Operators in gloves lift a wafer pod by one handle on each side; this is the right one. Sizes run from the pod's vertical axis and the underside of its rails, with y toward the door.

The pod's side wall stands at x 166.5 at y 0 and leans outward 1 degree toward the door. Two base posts, 13.6 mm across, end at z 21, at (178, −47) and (178, 36). M5 screws come up through them and reach 5.5 mm beyond. High on the wall is a loop, open below: its underside is at z 294 and its top at 305, and the opening runs from the wall to x 186.6 and from y 39.5 to 56.5.

The handle must carry 120 N upward, stay within x 230, be dissipative, and stand washing at 70 °C. It must come off for replacement. Yearly need: 20,000.

With a loop above and two posts below, the handle can hook in at the top and be screwed at the foot. A tongue rises into the loop, and the bracket under it bears on the loop's underside, so lifting also loads the wall. Brass M5 inserts in two domed bosses survive repeated removal. The base must come off first, since the tongue has to drop 11 mm to leave the loop.

The grip is 93 mm high and slants forward toward the top. Solid, it would be over 20 mm thick and sink badly in moulding. It is therefore cored from both sides of a 4 mm spine into ribs at 6.6 mm pitch, with a web along the outside. Carbon-filled polycarbonate gives stiffness and dissipates charge.

A 4 mm strap joins grip and foot, stepping out from x 172.5 to 206. If the foot took the whole load, the bending stress at the knee would be 120 × 33.5/(61 × 4²/6) = 25 MPa, under half the strength of carbon-filled polycarbonate. A gusset backs the knee, and ribs stiffen the narrow neck. The long step makes room for gloved fingers: lifting handles usually leave 30 mm or more behind the grip. With its spine at x 193 the grip would leave about 18 mm, which is too little; at x 206 it leaves about 31 mm, and the handle ends at x 219. The guard reaches out as far, and two ribs, 3 mm thick and 15 mm high, tie it to the bracket. The gap still needs a user trial in gloves.

The part in CadQuery (millimetres):

```python
"""Right handle."""

import math
import cadquery as cq

DRAFT = 1
PLAY = 0.2

INSERT_D = 6
INSERT_L = 6
SIDE = 163.5
RIB_Y = 48
LUG_X, LUG_Z, LUG_TOP, LUG_HALF, LUG_WALL = 190, 294, 305, 12, 3.3
PLATE = 3
GRIP = [(251, 37, 14, 11.5, 3), (215, 8, 16, 12.5, 5), (185, -8, 17, 12.5, 9), (158, -20, 11, 6, 4.5)]
# The spine stands far enough out to leave about 31 mm for gloved fingers
GRIP_SLOTS, GRIP_PITCH, GRIP_FIRST, SPINE_X, LEG_X, STRAP = 14, 6.6, 162.4, 206, 172.5, 4
HANDLE_X, HANDLE_Y, HANDLE_JOINT, DOME_D, DOME_TOP, BRACKET_X = 178, (-47, 36), 21, 13.5, 47, (167.6, 188)
STRAP_R, NECK_Y, NECK_TOP, NECK_RIB, GUSSET_Z = 8, -18, 160, 5, 96
STRAP_LINE = [(LEG_X, HANDLE_JOINT), (LEG_X, 116), (SPINE_X, 127), (SPINE_X, NECK_TOP)]
STRAP_SIDE = [(-56, HANDLE_JOINT), (44, HANDLE_JOINT), (44, 50), (30, 113), (8, 135), (-11, NECK_TOP), (-29, NECK_TOP), (-23, 135), (-30, 113)]
GUARD = [(BRACKET_X[0], 261.5), (183.5, 261), (186, 251), (SPINE_X, 250.4), (219, 251), (219, 253.3), (189.5, 254.2), (186, 263.8), (BRACKET_X[0], 264.5)]
GUARD_RIB, GUARD_RIBS_Y, GUARD_RIB_TOP = 3, (RIB_Y - 5, RIB_Y + 5), 270


def pad(y0, y1, z0, z1, start, end, r=0, draft=DRAFT):
    """Pad or pocket along x: this rectangle at start, narrowing toward end."""
    sketch = cq.Sketch().rect(y1 - y0, z1 - z0)
    if r:
        sketch = sketch.vertices().fillet(r)
    return (
        cq.Workplane("YZ", origin=(start, (y0 + y1) / 2, (z0 + z1) / 2))
        .placeSketch(sketch)
        .extrude(end - start, taper=draft)
    )


def grip_y(z):
    (z1, y1, *_), (z0, y0, *_) = next(pair for pair in zip(GRIP, GRIP[1:]) if z >= pair[1][0])
    return y0 + (y1 - y0) * (z - z0) / (z1 - z0)


def make_grip():
    """Grip: cored into ribs on both sides of a spine, with a web along the outside"""
    sections = []
    for z, y, half, out, back in GRIP:
        center = cq.Vector(SPINE_X, y, z)
        front_arc = cq.Edge.makeEllipse(out, half, center, angle1=-90, angle2=90)
        back_arc = cq.Edge.makeEllipse(back, half, center, angle1=90, angle2=270)
        sections.append(cq.Wire.assembleEdges([front_arc, back_arc]))
    grip = cq.Workplane(obj=cq.Solid.makeLoft(sections))

    z = GRIP[-1][0]
    notch = (
        cq.Workplane("XZ")
        .polyline([(SPINE_X - 10, z + 0.3), (SPINE_X - 10, z - 1), (SPINE_X + 10, z - 1), (SPINE_X + 10, z + 0.3), (SPINE_X, z)])
        .close()
        .extrude(70)
    )
    slots = [(grip_y(z), z) for z in (GRIP_FIRST + GRIP_PITCH * i for i in range(GRIP_SLOTS))]
    outer_slots = (
        cq.Workplane("YZ", origin=(SPINE_X + 14, 0, 0))
        .pushPoints([(y + way * 14, z) for y, z in slots for way in (1, -1)])
        .rect(26, 4)
        .extrude(STRAP / 2 - 14, taper=2)
    )
    inner_slots = (
        cq.Workplane("YZ", origin=(SPINE_X - 14, 0, 0))
        .pushPoints(slots)
        .rect(50, 4)
        .extrude(14 - STRAP / 2, taper=2)
    )
    return grip.cut(notch).cut(outer_slots).cut(inner_slots)


def make_strap():
    """Strap and leg"""
    _, knee, elbow, _ = STRAP_LINE
    half = STRAP / 2
    # Both bends turn by the same angle, so each side is the line shifted by (half, miter)
    miter = half * math.tan(math.atan2(elbow[0] - knee[0], elbow[1] - knee[1]) / 2)
    right = [(knee[0] + half, knee[1] - miter), (elbow[0] + half, elbow[1] - miter)]
    left = [(knee[0] - half, knee[1] + miter), (elbow[0] - half, elbow[1] + miter)]
    strap = (
        cq.Workplane("XZ")
        .polyline([
            (LEG_X + half, HANDLE_JOINT), *right, (SPINE_X + half, NECK_TOP),
            (SPINE_X - half, NECK_TOP), *reversed(left), (LEG_X - half, HANDLE_JOINT),
        ])
        .close()
        .extrude(70, both=True)
    )
    bends = [
        (right[0], STRAP_R - half),
        (left[0], STRAP_R + half),
        (right[1], STRAP_R + half),
        (left[1], STRAP_R - half),
    ]
    for (x, z), r in bends:
        strap = strap.edges(cq.selectors.NearestToPointSelector((x, 0, z))).fillet(r)
    side = (
        cq.Workplane("YZ", origin=(SIDE, 0, 0))
        .polyline(STRAP_SIDE)
        .close()
        .extrude(SPINE_X + STRAP - SIDE)
    )
    return strap.intersect(side)


def make_dome(y):
    """Domed boss over one of the base's posts"""
    r = DOME_D / 2
    return (
        cq.Workplane("XY", origin=(0, 0, HANDLE_JOINT))
        .polyline([(SIDE - 8, y - r - 0.6), (HANDLE_X + r, y - r + 0.2), (HANDLE_X + r, y + r - 0.2), (SIDE - 8, y + r + 0.6)])
        .close()
        .extrude(DOME_TOP - HANDLE_JOINT)
        .edges("|Z")
        .fillet(r - 0.5)
        .faces(">Z")
        .edges()
        .fillet(r - 0.8)
        .intersect(
            cq.Workplane("XY", origin=(LEG_X, 0, 0)).box(20, 120, 60, centered=(False, True, False))
        )
    )


def make_right_handle():
    inner, outer = BRACKET_X
    handle = make_grip().union(make_strap())

    # Ribs stiffen the neck, and a gusset the bend under it
    _, knee, elbow, top = STRAP_LINE
    outside = [(LEG_X, GUSSET_Z), (LEG_X + 1, GUSSET_Z), (SPINE_X + NECK_RIB, elbow[1]), (SPINE_X + NECK_RIB, top[1]), top, elbow, knee]
    inside = [elbow, top, (SPINE_X - NECK_RIB + 1, top[1]), (SPINE_X - NECK_RIB + 1, elbow[1] - 2)]
    for profile, root, tip, thick in ((outside, LEG_X, SPINE_X + NECK_RIB, 3), (inside, SPINE_X, LEG_X, 2.5)):
        rib = cq.Workplane("XZ").polyline(profile).close().extrude(-2 * NECK_Y)
        rib = rib.intersect(pad(NECK_Y - thick / 2, NECK_Y + thick / 2, 0, 2 * elbow[1], root, tip, draft=0.6))
        handle = handle.union(rib)

    # Domed bosses over the base's posts
    for y in HANDLE_Y:
        handle = handle.union(make_dome(y))
    posts = [(HANDLE_X, y) for y in HANDLE_Y]
    insert_top = HANDLE_JOINT + INSERT_L + 1
    handle = handle.cut(
        cq.Workplane("XY", origin=(0, 0, HANDLE_JOINT))
        .pushPoints(posts)
        .circle(INSERT_D / 2)
        .extrude(insert_top - HANDLE_JOINT)
    )
    handle = handle.cut(
        cq.Workplane("XY", origin=(0, 0, insert_top))
        .pushPoints(posts)
        .circle(INSERT_D / 2)
        .extrude(DOME_TOP - 4 - insert_top, taper=DRAFT)
    )

    # Guard over the hand, and the hollow bracket whose tongue enters the shell's loop
    guard_profile = cq.Sketch().polygon(GUARD + GUARD[:1]).vertices().fillet(1)
    x0, x1, y0, y1 = SIDE - 10, GUARD[4][0], GRIP[0][1] - 16, RIB_Y + 10.5
    guard_outline = (
        cq.Workplane("XY", origin=((x0 + x1) / 2, (y0 + y1) / 2, GRIP[1][0]))
        .rect(x1 - x0, y1 - y0)
        .extrude(LUG_Z - GRIP[1][0])
        .edges("|Z")
        .fillet(12)
    )
    guard = cq.Workplane("XZ").placeSketch(guard_profile).extrude(-2 * RIB_Y).intersect(guard_outline)

    # Two ribs on top of the guard tie it to the bracket
    foot = GUARD[5][1] - 1
    for y in GUARD_RIBS_Y:
        rib = (
            cq.Workplane("XZ")
            .polyline([(outer - 1, foot), (SPINE_X + 8, foot), (outer - 1, GUARD_RIB_TOP)])
            .close()
            .extrude(-2 * RIB_Y)
        )
        rib = rib.intersect(pad(y - GUARD_RIB / 2, y + GUARD_RIB / 2, 0, 2 * LUG_Z, outer - 2, x1, draft=0.6))
        guard = guard.union(rib)

    hollow = (
        pad(RIB_Y - 10, RIB_Y + 10, GUARD[2][1] + 1, LUG_Z, inner, outer, draft=0.5)
        .faces(">X")
        .edges("|Z")
        .fillet(5)
        .cut(
            cq.Workplane("XZ")
            .polyline([(SIDE, 245), (SIDE, 263), (185, 262.5), (187.5, 252.5), (187.5, 245)])
            .close()
            .extrude(-70)
        )
    )

    half = LUG_HALF - LUG_WALL - 2 * PLAY
    tongue = (
        pad(RIB_Y - half, RIB_Y + half, LUG_Z - 2, LUG_TOP, inner, LUG_X - LUG_WALL - PLAY, draft=0.5)
        .faces(">X")
        .edges("|Z")
        .fillet(2)
    )

    return (
        handle.union(guard)
        .union(hollow)
        .union(tongue)
        .cut(pad(RIB_Y - 7, RIB_Y + 7, GUARD[-1][1] + 1, LUG_Z - PLATE, inner, outer - 4, r=1.5))
        .cut(pad(RIB_Y - 5.5, RIB_Y + 5.5, LUG_Z, LUG_TOP - 2.5, inner, outer - 4, r=1.5))
    )


result = make_right_handle()
```
